In the gear train of a small rover drive, this piece takes the motion from one pinion and passes it on, slower, to the next wheel, turning freely on a fixed 1.2 mm pin at about 800 rpm, and carrying 0.024 N m when a pupil holds the wheel. Both mates turn on a parallel pin 5.4 mm away: a 14-tooth pinion of module 0.2 and 25 degrees, shifted by +0.35 modules, up to 1.2 mm above the lower thrust face, and a 26-tooth wheel of module 0.3 and 28 degrees, shifted by -0.35, from 1.5 to 3.6 mm. The thrust face below is a seat of 3.6 mm diameter, the next gear on the same pin starts at 3.9 mm, and 8,000 pieces are needed a year.

The centre distance fixes the teeth: 5.4 mm gives 40 teeth at module 0.2 and 10 teeth at module 0.3. Both sets are moulded in one piece of acetal, which runs well on steel with a little grease and needs no joint between wheel and pinion.

The wheel is 1.2 mm wide. The pinion carries 0.024 / 0.0015 = 16 N at stall, so it meshes over 2.1 mm. Its positive shift thickens the roots of so small a pinion, and the roots are round. That leaves 0.58 mm of wall between root and bore. The bore is 1.24 mm, 0.04 mm over the pin.

A collar, 0.25 mm high and smaller than the pinion's root circle, keeps the next gear's teeth off this one's.

Three pin gates feed the underside evenly, so the wheel stays round. Each lies in a well 0.3 mm deep at a radius of 2.7 mm, outside the thrust seat, and the gate's stub stays sunk.

The part in build123d (millimetres):

```python
"""Second gear."""

import math
from build123d import *

LEAD_IN = 0.3
RUN_PLAY = 0.04
OUTPUT_PIN = 1.2
STAGES = [(0.2, 10, 44), (0.2, 14, 40), (0.3, 10, 26), (0.4, 8, 19)]
TOOTH_FORMS = [(25, 0.45, 1.3, 0.7), (25, 0.35, 1.25, 0.75), (28, 0.35, 1.2, 0.75), (28, 0.3, 1.15, 0.8)]
TIP_CLEAR, ROOT_ROUND, TOOTH_THINNING = 0.25, 0.3, 0.02  # the first two in modules
WHEEL_FACES, WHEEL_GAP, END_PLAY = [1, 1.2, 2.1, 4.2], 0.3, 0.05
GATES, GATE_RS, GATE_WELL, GATE_STUB = 3, [2.7, 2.7, 2.1, 2.1], (1.6, 0.3), (0.6, 0.2)  # a ring of gates for each wheel
UP = (Align.CENTER, Align.CENTER, Align.MIN)
DOWN = (Align.CENTER, Align.CENTER, Align.MAX)
SIDES = (1, -1)


def polar(radius, degrees):
    return radius * math.cos(math.radians(degrees)), radius * math.sin(math.radians(degrees))


def outline(points, plane=Plane.XY):
    """A polygon on a plane; a third number rounds that corner."""
    with BuildSketch(plane) as shape:
        with BuildLine():
            Polyline([p[:2] for p in points], close=True)
        make_face()
        for x, y, radius in (p for p in points if len(p) > 2):
            fillet(shape.vertices().sort_by_distance((x, y, 0))[0], radius)
    return shape.sketch


def gear_radii(stage, wheel):
    """Pitch, tip and root radius of a stage's wheel (1) or pinion (0)."""
    module, *teeth = STAGES[stage]
    addenda, pitch = TOOTH_FORMS[stage][2:], module * teeth[wheel] / 2
    return pitch, pitch + module * addenda[wheel], pitch - module * (addenda[not wheel] + TIP_CLEAR)


def gear_face(stage, wheel):
    """Involute teeth with round roots; each flank is one arc through three points of the involute. A wheel's tooth faces its pinion's gap."""
    module, teeth = STAGES[stage][0], STAGES[stage][1 + wheel]
    angle, shift = math.radians(TOOTH_FORMS[stage][0]), TOOTH_FORMS[stage][1] * SIDES[wheel]
    pitch, tip, root = gear_radii(stage, wheel)
    base, foot = pitch * math.cos(angle), root + ROOT_ROUND * module
    involute = lambda r: math.sqrt((r / base) ** 2 - 1) - math.acos(base / r)
    half = lambda r: math.degrees((math.pi / 2 + 2 * shift * math.tan(angle) - TOOTH_THINNING / module) / teeth + involute(pitch) - involute(r))
    low, step = max(base + 0.01, foot), 360 / teeth
    flank = (low, (2 * low + tip) / 3, tip)
    with BuildLine() as tooth:
        ThreePointArc([polar(r, -half(r)) for r in flank])
        Line(polar(tip, -half(tip)), polar(tip, half(tip)))
        ThreePointArc([polar(r, half(r)) for r in flank[::-1]])
        ThreePointArc(polar(foot, half(low)), polar(root, step / 2), polar(foot, step - half(low)))
        for turn in (half(low), step - half(low)) if low > foot else ():
            Line(polar(low, turn), polar(foot, turn))
    clock = (0 if stage == 2 else 180) + (0 if wheel else 180 + step / 2)
    with BuildSketch() as gear:
        make_face([edge.rotate(Axis.Z, clock + k * step) for k in range(teeth) for edge in tooth.edges()])
    return gear.sketch


def bore(diameter, mouth, end, at=(0, 0)):
    """A hole from z = mouth to z = end, with a lead-in at its mouth."""
    radius, depth = diameter / 2, abs(end - mouth)
    with BuildPart() as hole:
        revolve(outline([(0, 0), (radius + LEAD_IN, 0), (radius, LEAD_IN), (radius, depth), (0, depth)], Plane.XZ), Axis.Z)
    return Plane((*at, mouth), x_dir=(1, 0, 0), z_dir=(0, 0, end - mouth)) * hole.part


def gear_wheel(stage):
    """A toothed disc with wells in its underside, in which the stubs of its pin gates stay sunk"""
    with BuildPart() as disc:
        extrude(gear_face(stage, 1), WHEEL_FACES[stage])
        with PolarLocations(GATE_RS[stage], GATES):
            Cylinder(GATE_WELL[0] / 2, GATE_WELL[1], align=UP, mode=Mode.SUBTRACT)
            with Locations((0, 0, GATE_WELL[1])):
                Cylinder(GATE_STUB[0] / 2, GATE_STUB[1], align=DOWN)
    return disc.part


stage = 1
pin = OUTPUT_PIN

face, top = WHEEL_FACES[stage], WHEEL_FACES[stage] + WHEEL_GAP + WHEEL_FACES[stage + 1]
with BuildPart() as gear:
    add(gear_wheel(stage))
    extrude(Plane.XY.offset(face) * gear_face(stage + 1, 0), top - face)
    with Locations((0, 0, top)):
        Cylinder(gear_radii(stage + 1, 0)[2] - END_PLAY, WHEEL_GAP - END_PLAY, align=UP)
    add(bore(pin + RUN_PLAY, 0, top + WHEEL_GAP), mode=Mode.SUBTRACT)

result = gear.part
```
